Between the rod of a balancing cylinder and the swinging arm of a palletizing robot sits an eye, pulled with 27 to 38 kN at every sack and turning through about 160° in its fork. From the centre of its bearing, which measures 35 × 62 × 36 mm, the fork's slot is 42 mm wide and its floor 55 mm away; the rod's shoulder, 36 mm thick, stands 76 mm behind, with an M24 × 2 stud of 28 mm that must not work loose. Dust and water reach it, and 400 are built a year.

The pull decides the section. Around the 62 mm bearing I leave 11 mm of steel in a 38 mm thick eye: 38,000 / (2 x 11 x 38) = 45 MPa on average beside the bore. That is modest for C45, as a load that repeats with every sack requires.

At 38 mm the eye has 2 mm of air on each side in the slot, and it covers the bearing's full width. The head's end is rounded to 42 mm from the centre, so it swings clear of the fork's floor.

Behind the head a shank of 48 mm runs back to the rod's shoulder. Its M24 thread is 32 mm deep, more than the stud's length, so the shoulder seats before the stud bottoms. The drill's point stops about 2 mm short of the bearing's bore. An M8 set screw from the side, 16 mm from the end, locks the thread.

Flat bar is stocked at 40 mm, so both faces are milled to bring it to 38 mm. Beyond that it needs only its outline, the bore and two threads.

CAD program (build123d, mm):

```python
"""Rod eye. Z is the bearing's axis and the rod lies toward -X; z = 0 is a side face, 19 below the bearing's centre."""

import math
from collections import namedtuple
from build123d import *

CUT = Mode.SUBTRACT
PITCH = {3: 0.5, 4: 0.7, 5: 0.8, 6: 1, 8: 1.25, 10: 1.5, 12: 1.75, 16: 2, 20: 2.5, 24: 3}


def oblong(x0, x1, y0, y1, r=0):
    return [(x0, y0, r), (x1, y0, r), (x1, y1, r), (x0, y1, r)]


def up(z, at=(0, 0)):
    """A face at height z that looks along +Z."""
    return Plane((*at, z), (1, 0, 0), (0, 0, 1))


def facing(origin, normal, x_dir=None):
    return Plane(origin, x_dir or ((0, 1, 0) if abs(normal[0]) == 1 else (1, 0, 0)), normal)


def outline(points, at=Plane.XY):
    """A closed sketch through (x, y) or (x, y, corner radius)."""
    if sum(p[0] * q[1] - p[1] * q[0] for p, q in zip(points, [*points[1:], points[0]])) < 0:
        points = points[::-1]
    spots, corners = [Vector(*p[:2]) for p in points], []
    for k, p in enumerate(spots):
        r = points[k][2] if len(points[k]) > 2 else 0
        a, b = (spots[k - 1] - p).normalized(), (spots[(k + 1) % len(spots)] - p).normalized()
        half = math.radians(a.get_angle(b)) / 2
        leg = r / math.tan(half)
        corners.append((p + a * leg, p + (a + b).normalized() * (r / math.sin(half) - r), p + b * leg) if r else (p,))
    edges = []
    for corner, after in zip(corners, corners[1:] + corners[:1]):
        if len(corner) == 3:
            edges.append(Edge.make_three_point_arc(*corner))
        if (after[0] - corner[-1]).length > 1e-6:
            edges.append(Edge.make_line(corner[-1], after[0]))
    return at * Face(Wire(edges))


def disc(d, at=Plane.XY, spot=(0, 0)):
    return at * Face(Wire.make_circle(d / 2, Plane((*spot, 0))))


def turned(profile, at=Plane.XY, mode=Mode.ADD):
    """Revolves (radius, height) about the normal of at."""
    return revolve(outline(profile, Plane(at.origin, at.x_dir, -at.y_dir)), Axis(at.origin, at.z_dir), mode=mode)


def raised(sketch, at, height, mode=Mode.ADD):
    """Extrudes an outline's points, or a diameter, from the face at."""
    return extrude(outline(sketch, at) if isinstance(sketch, list) else disc(sketch, at), height, dir=at.z_dir, mode=mode)


Holes = namedtuple("Holes", "name face spots d depth kind sink pitch", defaults=("drill", None, None))
Seat = namedtuple("Seat", "name face d high bare lead span", defaults=(0, 0, 0))
CENTRE = [(0, 0)]
LEAD_IN = 0.8


def hole_profile(holes):
    r, depth = holes.d / 2, holes.depth
    if holes.kind == "tap":
        pitch = holes.pitch or PITCH[holes.d]
        core, floor = r - pitch / 2, depth + 2 * pitch
        end = [(r, -depth), (core, -depth), (core, -floor), (0, -floor - 0.6 * core)]
    else:
        end = [(r, -depth), (0, -depth - 0.6 * r * (holes.kind in ("blind", "dowel")))]
    mouth = [(holes.sink[0] / 2, 0), (holes.sink[0] / 2, -holes.sink[1]), (r, -holes.sink[1])] if holes.sink else [(r, 0)]
    return [(0, 0), *mouth, *end]


def cutters(feature):
    if isinstance(feature, Holes):
        tool = turned(hole_profile(feature), mode=Mode.PRIVATE)
        return [feature.face.location * Pos(*spot) * tool for spot in feature.spots]
    r, lead, span = feature.d / 2, feature.lead, feature.span / 2
    if lead:
        return [turned([(0, 0), (r, 0), (r, lead - LEAD_IN), (r + LEAD_IN, lead), (0, lead)], feature.face, Mode.PRIVATE)]
    return [raised(oblong(-r - span, r + span, -r, r, r) if span else feature.d, feature.face, feature.high, Mode.PRIVATE)]


def machine(*features):
    """Cuts seats and patterns of holes into the piece that is being built."""
    add([tool for feature in features for tool in cutters(feature)], mode=CUT)


FRONT_BEARING = (35, 62, 36)
SHANK = 76
ROD_EYE = [(42, -42, 41), (42, 42, 41), (-24, 42, 30), (-50, 24, 20), (-SHANK, 24), (-SHANK, -24), (-50, -24, 20), (-24, -42, 30)]
ROD_EYE_W = 38
ROD_EYE_SEAT = Seat("bearing", up(-0.5), FRONT_BEARING[1] - 0.05, ROD_EYE_W + 0.5, lead=ROD_EYE_W + 0.5)
ROD_EYE_TAP = Holes("rod M24x2", facing((-SHANK, 0, ROD_EYE_W / 2), (-1, 0, 0)), CENTRE, 24, 32, "tap", pitch=2)
ROD_EYE_LOCK = Holes("set screw", facing((16 - SHANK, 24, ROD_EYE_W / 2), (0, 1, 0)), CENTRE, 8, 14, "tap through")

with BuildPart() as eye:
    raised(ROD_EYE, up(0), ROD_EYE_W)
    machine(ROD_EYE_SEAT, ROD_EYE_TAP)
    machine(ROD_EYE_LOCK)

result = eye.part
```
